Rain must not get in under the long sides of a robot's hatch. On each side the hatch's sloping skirt is drawn down by two M6 knobs, 140 mm apart, toward a flat steel bracket. The gap between skirt and bracket is then 1 mm.

Measured from midway between the knobs: the bracket's face ends 14 mm above their line, and upright foam seals at either end have their free faces at ±101 mm. The bracket ends at ±103 mm, and so presses 2 mm into them. Your seal must meet those without a gap and let the knobs' studs through. The hatch is opened for every battery change, so the seal has to stay in place and spring back. We need 400 a year.

A flat strip is enough, because both faces are flat and parallel. Closed-cell foam doesn't soak up water and recovers after each opening. At 1.5 mm thick it is squeezed by a third in the 1 mm gap.

At 202 mm the strip's ends would only reach the upright seals' free faces, while the bracket pushes those faces back by 2 mm. A gap of up to 2 mm could stay open at each end and let rain in. So the strip is 206 mm long, flush with the bracket's ends, and presses into the seals too. It is 24 mm wide, 12 mm to each side of the knobs' line. That stays 2 mm inside the bracket's upper edge and leaves 8.5 mm of foam beside each hole.

The two holes are 7 mm, so the M6 studs don't drag on the foam. The strip is laser-cut from sheet and bonded to the bracket, where it stays when the hatch comes off. It is symmetrical, and can't be fitted the wrong way round.

CAD program (OpenSCAD, mm):

```openscad
// Hatch side gasket.
// Bonded on a bracket, under the star knobs. It is as long as the bracket, and so presses into the upright seals

$fn = 96;

FOAM = 1.5;
PAD_GAP = 4;  // an upright seal, squeezed by the bracket's end
SKIN = 2;
KNOB_X = 70;
BAY_X = 109;

WIDTH = 24;
HOLE = 7;
eps = 0.01;

module foam_strip(length, width, hole_x, hole) {
    difference() {
        translate([-length / 2, -width / 2, 0])
            cube([length, width, FOAM]);
        for (x = [-hole_x, hole_x])
            translate([x, 0, -eps])
                cylinder(d = hole, h = FOAM + 2 * eps);
    }
}

module hatch_side_gasket() {
    foam_strip(2 * (BAY_X - SKIN - PAD_GAP), WIDTH, KNOB_X, HOLE);
}

hatch_side_gasket();
```
